Where the power lead enters a servo motor, a cover has to hold and seal it, even when somebody carries the 2 kg motor by that lead. It sits on a flat aluminium seat 34 mm wide, milled 0.2 mm deep, that begins 11.3 mm in front of two M2.5 threads at x = ±10.6 and ends 7 mm behind them (the datum lies midway between the threads); the 6.5 mm lead leaves forward along -Y, and its four 1.6 mm cores turn down into a 9 x 5 mm opening centred at y = 1.7. A brass hexagon ring, 7.5 mm across flats and 4 mm long, is crimped on the jacket, and a rubber seal 1.25 mm thick and 1.4 mm wide, with a bush of 5 mm radius round the lead, lies under the cover. The screws have 5 mm washers, height is limited to 20 mm, the surface may reach 100 °C, and 50,000 are needed a year.

The lead must not move in any way, so the crimped ring lies in a pocket 7.65 mm wide and 4.3 mm long. Its upright walls stop twist, and a wall in front and a rib behind stop pull and push. Carrying the motor puts 20 N on the front wall, which is 1 mm thick and joined over about 20 mm of edge: 1 MPa in shear.

PBT-GF30 bears that at 100 °C. Everything inside opens toward the foot, so the moulding comes off one core, with draft on its walls.

The foot seats on metal, and a rebate 1.0 mm deep squeezes the seal by 20%. In front, an arch of 4.6 mm radius presses the bush round the lead.

The hood is 15.4 mm wide between the screws and clears their washers by 0.4 mm; ears 3.5 mm thick carry the heads. It stands 12 mm high, falls to 11 over the lead, and leaves 9.5 mm inside for the cores to bend down.

The model, in build123d:

```python
"""Power cap."""

from math import radians, sqrt, tan
from build123d import *

M25_HOLE = 2.8
SEAL_WIDE = 1.4
SEAL_REBATE = 1
ANCHOR_WALL, CRIMP_LONG, CRIMP_PLAY = 1, 4, 0.15  # a ring, crimped six-sided on the jacket, lies in a pocket that stops pull, push and twist
CRIMP_OVER, CRIMP_BITE = 1, 0.7  # its outside and its bore, across flats, over and under the cable's diameter
CAP_DRAFT, ARCH_DRAFT = 1.5, 3.2
POWER_SCREW_X = 10.6
POWER_CABLE = 6.5
POWER_FOOT = [(10, -11, 1), (13.6, -3.5, 3), (13.6, 6.7, 2.4)]  # outlines: x, y and radius of the corners on one side
POWER_HOOD = [(7.7, -10.6, 0.8), (7.7, 3.1, 2.6), (13.4, 3.1, 0.7), (13.4, 6.5, 2.2)]
POWER_ROOM = [(5.8, -6.9, 0.8), (5.8, 4.2, 0.8)]
POWER_EAR, POWER_HIGH, POWER_NOSE_HIGH, POWER_CREASE = 3.5, 12, 11, -2.4
POWER_CEILING = POWER_NOSE_HIGH - 1.5
POWER_BUSH = (4.6, 4.6, -10.6)  # radius of the arch, height of the cable, front face


def discs(places, d, z):
    with BuildSketch(Plane.XY.offset(z)) as sketch:
        with Locations(*places):
            Circle(d / 2)
    return sketch.sketch


def both_sides(half):
    """An outline that is symmetric about Y, from the corners (x, y, radius) of its right half."""
    corners = [*half, *[(-x, y, r) for x, y, r in reversed(half)]]
    with BuildSketch() as sketch:
        Polygon(*[(x, y) for x, y, _ in corners], align=None)
        for x, y, r in corners:
            fillet(sketch.vertices().sort_by_distance((x, y, 0))[0], r)
    return sketch.sketch


def grown(outline, amount):
    with BuildSketch() as sketch:
        add(outline)
        offset(amount=amount)
    return sketch.sketch


def arch(r, high, front, back):
    """The room of a cable bush along Y: round on top, open to the foot, and with draft at its back."""
    foot = r + high * tan(radians(ARCH_DRAFT))
    with BuildPart() as part:
        with BuildSketch(Plane.XZ.offset(-front)):
            with Locations((0, high)):
                Circle(r)
                Rectangle(2 * r, 2 * r, align=(Align.CENTER, Align.MAX), mode=Mode.SUBTRACT)
            Polygon((-r, high), (-foot, 0), (foot, 0), (r, high), align=None)
        extrude(amount=back - front + 1, dir=(0, 1, 0))
        split(bisect_by=Plane((0, back, 0), z_dir=(0, -1, -tan(radians(CAP_DRAFT)))))
    return part.part


def crimp_pocket(cable, high, front):
    """The room of a crimp ring: upright at its flats, with a roof over its upper corner."""
    flats, long = cable + CRIMP_OVER + CRIMP_PLAY, CRIMP_LONG + 2 * CRIMP_PLAY
    roof = high + flats / sqrt(3)
    with BuildPart() as part:
        with BuildSketch():
            with Locations((0, front + long / 2)):
                Rectangle(flats + 0.1, long)
        extrude(amount=roof + 1, taper=0.6)
        for side in (1, -1):
            split(bisect_by=Plane((0, 0, roof), z_dir=(side, 0, -sqrt(3))))
    return part.part


def cap_room(room, ceiling, bush, cable):
    """The room for the cores, the crimp ring's pocket, a notch in the rib between the two, and the rebate for the seal."""
    front, high = room[0][1], bush[1]
    rib = front + CRIMP_LONG + 2 * CRIMP_PLAY
    with BuildPart() as part:
        extrude(both_sides(room), ceiling)
        draft(part.faces().sort_by(Axis.Z)[1:-1], Plane.XY, CAP_DRAFT)
        fillet(part.edges().group_by(Axis.Z)[-1], 0.35)
        split(bisect_by=Plane((0, rib + ANCHOR_WALL, 0), z_dir=(0, 1, -tan(radians(CAP_DRAFT)))))
        add(crimp_pocket(cable, high, front))
        add(arch((cable - CRIMP_BITE) / 2, high, rib - 1, rib + ANCHOR_WALL + 1))
        extrude(grown(both_sides(room), SEAL_WIDE + 0.1), SEAL_REBATE, taper=CAP_DRAFT)
    return part.part


def hollow_cap(hood, foot, room, ear, ceiling, screw_x, bush, cable):
    """Gives a hood its foot, its room, the arch for the bush, the notch for the cable in the anchor wall, and the screw holes."""
    arch_r, cable_high, front = bush
    wall = room[0][1]
    with BuildPart() as part:
        extrude(both_sides(foot), ear, taper=CAP_DRAFT)
        fillet(part.edges().group_by(Axis.Z)[-1], 0.3)
        add(hood)
        add(cap_room(room, ceiling, bush, cable), mode=Mode.SUBTRACT)
        add(arch(arch_r, cable_high, front - 1, wall - ANCHOR_WALL), mode=Mode.SUBTRACT)
        add(arch(cable / 2 + 0.1, cable_high, front, wall + 1), mode=Mode.SUBTRACT)
        extrude(discs([(screw_x, 0), (-screw_x, 0)], M25_HOLE, 0), ear, mode=Mode.SUBTRACT)
    return part.part


def shoulder(y, top, r):
    """What a radius takes off the power cap's two shoulders, across Y."""
    side = POWER_HOOD[0][0] - (top - r) * tan(radians(CAP_DRAFT))
    with BuildSketch(Plane.XZ.offset(-y)) as sketch:
        with Locations((0, top + 0.1)):
            Rectangle(2 * side + 2, 2 * POWER_HIGH)
            with Locations((0, -POWER_HIGH)):
                RectangleRounded(2 * side + 0.2, 2 * POWER_HIGH, r, mode=Mode.SUBTRACT)
    return sketch.sketch


side, front, _ = POWER_HOOD[0]
with BuildPart() as hood:
    extrude(both_sides(POWER_HOOD), POWER_HIGH)
    draft(hood.faces().sort_by(Axis.Z)[1:-1], Plane.XY, CAP_DRAFT)
    # the hood falls toward the cable, and its shoulders are round
    with BuildSketch(Plane.YZ) as fall:
        Polygon((front, POWER_NOSE_HIGH), (POWER_CREASE, POWER_HIGH), (0, POWER_HIGH), (0, POWER_HIGH + 1), (front, POWER_HIGH + 1), align=None)
        fillet(fall.vertices().sort_by_distance((POWER_CREASE, POWER_HIGH, 0))[0], 20)
    extrude(amount=2 * side, both=True, mode=Mode.SUBTRACT)
    top = [edge for face in hood.faces() if face.normal_at().Z > 0.9 for edge in face.edges()]
    fillet([edge for edge in top if top.count(edge) == 1], 0.4)
    loft([shoulder(front, POWER_NOSE_HIGH, 2.8), shoulder(POWER_CREASE, POWER_HIGH, 2.8), shoulder(0.4, POWER_HIGH, 0.4)], ruled=True, mode=Mode.SUBTRACT)

result = hollow_cap(hood.part, POWER_FOOT, POWER_ROOM, POWER_EAR, POWER_CEILING, POWER_SCREW_X, POWER_BUSH, POWER_CABLE)
```
